Over a servo body of 8.2 x 20 mm (y -4.6 to 15.4 from the output axis), this part closes the gear room at z 12.8, on six tongues 0.6 mm high and 0.61 mm inside the outline; 1 mm thread-forming screws reach z 15.5 at (±2.9, -3.4), (3.05, 8.2) and (-3.05, 14.35), and 1.7 mm screws at y -6.6 and 17.4 mount the servo. It guides a 4 mm output journal with its shoulder at z 19.5, below a horn at 21, and 0.8 mm axles at (0, 4.2), up to z 20.25, and (-0.6, 8.26), up to 16.55, whose gears end at 19.5 and 14.5; the gears in the room measure up to 6.64 mm across. The output's 3.2 mm radius rim is cut back to 2.6 over 156 degrees facing -y, and must stop 70 degrees each way against 44 mN m. Yearly need: 200,000.

Gears 6.64 mm across in an 8.2 mm outline leave room for walls of 0.6 mm. PA6 fills these, and the volume pays for a mould. Everything inside opens downward, so a single core forms it.

The room narrows to a tower round the output, where a collar gives the journal a 4.04 mm bore. The first axle's pocket ends at z 20.35, just above the tower's top at 20.3, so a 0.5 mm pad covers it and leaves a 0.45 mm roof. The gate lies in a dimple on this pad. The second axle ends in a boss under the deck.

A rib 16 degrees wide stands in the output's gap: (156 - 16) / 2 = 70 degrees each way. It is 2.9 mm tall and takes about 44 / 3 = 15 N.

The screws reach 2.7 mm into 0.8 mm pilot holes and form their own thread. Two ears, 0.85 mm thick with 2 mm holes, carry the servo.

CAD program (build123d, mm):

```python
"""Top cover."""

import math
from build123d import *

WIDTH = 8.2
FRONT, BACK = -4.6, 15.4
CORNER_R = 0.7
UPPER_SEAM = 12.8
DECK = 17.4
TOWER_TOP = 20.3
GEAR_WALL = 0.6  # beside the wheels
DRAFT = 0.5
LEAD_IN_DRAFT = 6
EDGE_R, BLEND_R = 0.15, 0.12
ROOM_R = 0.2  # in the upright corners inside
LEAD_IN = 0.15  # at the mouths of seats and pockets
EAR_REACH, EAR_R, EAR_T = 3.9, 5.3, 0.85
EAR_HOLE, EAR_PITCH = 2, 24
TOWER_R, LOBE_R, LOBE_Y, NECK_R = 4.3, 2.4, 4.8, 1.2
PAD_Y, PAD_LENGTH, PAD_WIDTH, PAD_H = 5.2, 3.6, 2.4, 0.5
DIMPLE_Y, DIMPLE_D, DIMPLE_DEPTH, GATE_PIP_D, GATE_PIP_H = 5.9, 1.6, 0.25, 0.5, 0.12
DECK_BOSS, DECK_BOSS_D, DECK_BOSS_H = (-0.5, 8.8), 1.9, 1.4
PANEL_Y, PANEL_LENGTH, PANEL_WIDTH, PANEL_DEPTH, PANEL_R = 11.6, 4.8, 7.2, 0.15, 0.3
BEVEL_LENGTH, BEVEL_H = 0.7, 0.9  # across the deck's far edge
DECK_UNDER, CEILING = 16.65, 19.7
TOWER_BORE, LOBE_BORE = 6.84, 3.5
COLLAR_R, AXLE_BOSS_R, THRUST_BOSS_R = 2.5, 0.8, 0.9
FRONT_SCREWS = [(side * 2.9, -3.4, side, -1) for side in (-1, 1)]
REAR_SCREWS = [(3.05, 8.2, 1, 0), (-3.05, 14.35, -1, 1)]
SCREWS = FRONT_SCREWS + REAR_SCREWS
PILOT_D = 0.8
PILOT_DEPTH = 3.3
TOP_BOSS_R = 1
PINION_1, WHEEL_2 = (9, 0.2, 0.3, 20, 2.33, 1.48), (32, 0.2, -0.5, 20, 6.61, 5.78)
PINION_2, WHEEL_3 = (10, 0.2, 0.25, 20, 2.53, 1.66), (32, 0.2, -0.45, 20, 6.64, 5.78)
FACE_1, FACE_2, FACE_3, FACE_4, OUTPUT_FACE = 0.8, 0.6, 1.1, 1.4, 3
END_PLAY, WHEEL_GAP = 0.05, 0.1
JOURNAL_PLAY = 0.04
POCKET_PLAY = 0.01
BORE_LEAD_IN = 0.05
GATE_GAP = 0.2
LEVEL_1 = UPPER_SEAM + WHEEL_GAP  # undersides of the wheels; wheel 1 lies level with wheel 3
LEVEL_2 = LEVEL_1 + FACE_2 + GATE_GAP
LEVEL_3 = LEVEL_2 + FACE_3 + GATE_GAP
LEVEL_4 = LEVEL_3 + FACE_4 + WHEEL_GAP
GEARS_TOP = LEVEL_4 + OUTPUT_FACE


def centres(pinion, wheel):
    """Centre distance of a mesh whose shifts cancel but for the backlash."""
    return (pinion[0] + wheel[0]) * wheel[1] / 2


AXLE_B_X = -0.6
OUTPUT_AXIS = (0, 0)
AXLE_A = (0, centres(PINION_2, WHEEL_3))
AXLE_B = (AXLE_B_X, AXLE_A[1] + math.sqrt(centres(PINION_1, WHEEL_2) ** 2 - AXLE_B_X**2))
AXLE_D, AXLE_A_LENGTH, AXLE_B_LENGTH, AXLE_A_Z, AXLE_B_Z = 0.8, 10, 4.5, 10.25, 12.05
JOURNAL_D = 4
STOP_R, STOP_HALF_ANGLE = 2.8, 8  # the rib in the tower that the toothed sector's ends meet


def case_outline(inset=0.0):
    """The case seen from above, drawn in by inset."""
    with BuildSketch(mode=Mode.PRIVATE) as outline:
        with Locations((0, (FRONT + BACK) / 2)):
            RectangleRounded(WIDTH - 2 * inset, BACK - FRONT - 2 * inset, max(CORNER_R - inset, 0.3))
    return outline.sketch


def wall_bosses(places, radius):
    """Round bosses, each run out through the walls beside it."""
    run = 3
    with BuildSketch(mode=Mode.PRIVATE) as bosses:
        for x, y, dx, dy in places:
            with Locations((x + dx * run / 2, y + dy * run / 2)):
                if dy:
                    RectangleRounded(2 * radius + run, 2 * radius + run, radius)
                else:
                    SlotCenterToCenter(run, 2 * radius)
    return bosses.sketch


def sector(radius, middle, half_angle):
    """A slice of a disc about the origin."""
    rim = [Vector(radius, 0).rotate(Axis.Z, middle + way * half_angle) for way in (-1, 0, 1)]
    with BuildSketch(mode=Mode.PRIVATE) as slice_:
        with BuildLine():
            ThreePointArc(*rim)
            Polyline(rim[2], (0, 0), rim[0])
        make_face()
    return slice_.sketch


def led_in_hole(diameter, depth, lead_in=LEAD_IN):
    """The room of a hole that runs up from z = 0, with a chamfer at its mouth."""
    r = diameter / 2
    with BuildPart(mode=Mode.PRIVATE) as room:
        with BuildSketch(Plane.XZ):
            Polygon((0, 0), (r + lead_in, 0), (r, lead_in), (r, depth), (0, depth), align=None)
        revolve(axis=Axis.Z)
    return room.part


def drafted(outline, start, end, angle=DRAFT):
    """The outline at the height start, extruded to end with draft: it narrows as it goes."""
    root = Plane(origin=(0, 0, start), z_dir=(0, 0, end - start))
    prisms = [Solid.extrude(Pos(Z=start) * face, (0, 0, end - start)) for face in outline.faces()]
    return [prism.draft(prism.faces().filter_by(Axis.Z, reverse=True), root, angle) for prism in prisms]


def discs(places, diameter):
    with BuildSketch(mode=Mode.PRIVATE) as outline:
        with Locations(*[place[:2] for place in places]):
            Circle(diameter / 2)
    return outline.sketch


def sharp_corners(outline):
    """The corners at which two straight edges of the outline meet."""
    lines = outline.edges().filter_by(GeomType.LINE)
    return [corner for corner in outline.vertices() if sum(line.distance_to(corner) < 1e-6 for line in lines) == 2]


def tower_outline():
    """Tower and lobe, blended at the neck."""
    neck_y = (LOBE_Y**2 + (TOWER_R + NECK_R) ** 2 - (LOBE_R + NECK_R) ** 2) / (2 * LOBE_Y)
    neck_x = math.sqrt((TOWER_R + NECK_R) ** 2 - neck_y**2)
    with BuildSketch(mode=Mode.PRIVATE) as outline:
        Polygon((0, 0), (neck_x, neck_y), (0, LOBE_Y), (-neck_x, neck_y), align=None)
        with Locations((-neck_x, neck_y), (neck_x, neck_y)):
            Circle(NECK_R, mode=Mode.SUBTRACT)
        Circle(TOWER_R)
        with Locations((0, LOBE_Y)):
            Circle(LOBE_R)
    return outline.sketch


def beyond_bevel(inset=0.0):
    """What the bevel across the deck's far edge cuts away, drawn in by inset."""
    face = Plane(origin=(0, BACK - BEVEL_LENGTH, DECK), x_dir=(1, 0, 0), z_dir=(0, BEVEL_H, BEVEL_LENGTH))
    return face.offset(-inset) * Solid.make_box(2 * WIDTH, 2 * WIDTH, WIDTH, Plane((-WIDTH, -WIDTH, 0)))


def foot_blend(outline, z):
    """The blend round the foot of the drafted outline where it rises from the height z; it runs out before the case's sides."""
    with BuildPart(mode=Mode.PRIVATE) as blend:
        with Locations((0, 0, z)):
            Box(2 * WIDTH, 3 * BACK, BLEND_R, align=(Align.CENTER, Align.CENTER, Align.MAX))
        add(drafted(outline, UPPER_SEAM, z + 2 * BLEND_R))
        fillet(blend.faces().filter_by(Plane.XY).sort_by(Axis.Z)[-2].inner_wires()[0].edges(), BLEND_R)
        with BuildSketch(Plane.XY.offset(z)):
            Rectangle(WIDTH - 3 * EDGE_R, 3 * BACK)
        extrude(amount=2 * BLEND_R, mode=Mode.INTERSECT)
    return blend.part


middle = (FRONT + BACK) / 2
thrust_z, boss_b_z = GEARS_TOP + END_PLAY, LEVEL_2 + FACE_1 + END_PLAY
with BuildPart() as cover:
    # Gear housing and tower; the case's sides run on up the tower as flats
    add(drafted(case_outline(), UPPER_SEAM, DECK))
    fillet(cover.edges().group_by(Axis.Z)[-1], EDGE_R)
    add(beyond_bevel(), mode=Mode.SUBTRACT)
    add(drafted(tower_outline() & case_outline(), UPPER_SEAM, TOWER_TOP))
    fillet(cover.edges().group_by(Axis.Z)[-1], EDGE_R)
    add(foot_blend(tower_outline(), DECK))

    # Ears
    with BuildSketch(mode=Mode.PRIVATE) as ears:
        with Locations((0, middle)):
            SlotOverall(BACK - FRONT + 2 * EAR_REACH, 2 * EAR_R, rotation=90)
            Rectangle(WIDTH, 2 * (BACK - FRONT), mode=Mode.INTERSECT)
    plate = drafted(ears.sketch, UPPER_SEAM, UPPER_SEAM + EAR_T)[0]
    add(plate.fillet(EDGE_R, plate.edges().group_by(Axis.Z)[-1].filter_by(Axis.Y, reverse=True)))
    add(foot_blend(case_outline(), UPPER_SEAM + EAR_T))
    with Locations((0, middle - EAR_PITCH / 2, UPPER_SEAM), (0, middle + EAR_PITCH / 2, UPPER_SEAM)):
        Hole(EAR_HOLE / 2)

    # Label panel, the boss at its edge, and the pad over axle A with the gate's dimple
    with BuildSketch(Plane.XY.offset(DECK)):
        with Locations((0, PANEL_Y)):
            RectangleRounded(PANEL_WIDTH, PANEL_LENGTH, PANEL_R)
    extrude(amount=-PANEL_DEPTH, mode=Mode.SUBTRACT)
    add(drafted(discs([DECK_BOSS], DECK_BOSS_D), DECK - PANEL_DEPTH, DECK + DECK_BOSS_H))
    with BuildSketch(mode=Mode.PRIVATE) as pad:
        with Locations((0, PAD_Y)):
            SlotOverall(PAD_LENGTH, PAD_WIDTH, rotation=90)
    add(drafted(pad.sketch, TOWER_TOP, TOWER_TOP + PAD_H, LEAD_IN_DRAFT))
    with BuildSketch(Plane.XY.offset(TOWER_TOP + PAD_H)):
        with Locations((0, DIMPLE_Y)):
            Circle(DIMPLE_D / 2)
    extrude(amount=-DIMPLE_DEPTH, mode=Mode.SUBTRACT)
    with Locations((0, DIMPLE_Y, TOWER_TOP + PAD_H - DIMPLE_DEPTH)):
        Cylinder(GATE_PIP_D / 2, GATE_PIP_H, align=(Align.CENTER, Align.CENTER, Align.MIN))

    # Room for the gears, between the screw bosses and up the tower
    with BuildSketch(mode=Mode.PRIVATE) as room:
        add(case_outline(GEAR_WALL))
        add(wall_bosses(SCREWS, TOP_BOSS_R), mode=Mode.SUBTRACT)
        fillet(sharp_corners(room.sketch_local), ROOM_R)
    add(drafted(room.sketch, UPPER_SEAM, DECK_UNDER)[0] - beyond_bevel(GEAR_WALL), mode=Mode.SUBTRACT)
    with BuildSketch(mode=Mode.PRIVATE) as tower_room:
        Circle(TOWER_BORE / 2)
        with Locations((0, LOBE_Y / 2)):
            SlotCenterToCenter(LOBE_Y, LOBE_BORE, rotation=90)
    add(drafted(tower_room.sketch, DECK_UNDER, CEILING), mode=Mode.SUBTRACT)

    # Stop rib down the tower's front, and the faces that keep the output and gear 4 from rising
    rib = sector(TOWER_BORE / 2 + ROOM_R, -90, STOP_HALF_ANGLE)
    add(drafted(rib - discs([OUTPUT_AXIS], 2 * STOP_R), thrust_z, DECK_UNDER))
    with BuildSketch(Plane.XY.offset(CEILING)):
        Circle(COLLAR_R)
        add(rib)
        with Locations(AXLE_A):
            Circle(THRUST_BOSS_R)
    extrude(amount=thrust_z - CEILING)
    with Locations((0, 0, thrust_z)):
        add(led_in_hole(JOURNAL_D + JOURNAL_PLAY, TOWER_TOP - thrust_z, LEAD_IN / 2), mode=Mode.SUBTRACT)

    # Pockets for the axles' upper ends, and pilot holes for the screws
    add(drafted(discs([AXLE_B], 2 * AXLE_BOSS_R), DECK_UNDER, boss_b_z))
    for axle, mouth, end in ((AXLE_A, thrust_z, AXLE_A_Z + AXLE_A_LENGTH), (AXLE_B, boss_b_z, AXLE_B_Z + AXLE_B_LENGTH)):
        with Locations((*axle, mouth)):
            add(led_in_hole(AXLE_D + POCKET_PLAY, end + WHEEL_GAP - mouth, 2 * BORE_LEAD_IN), mode=Mode.SUBTRACT)
    with Locations(*[(x, y, UPPER_SEAM) for x, y, _, _ in SCREWS]):
        add(led_in_hole(PILOT_D, PILOT_DEPTH), mode=Mode.SUBTRACT)

result = cover.part
```
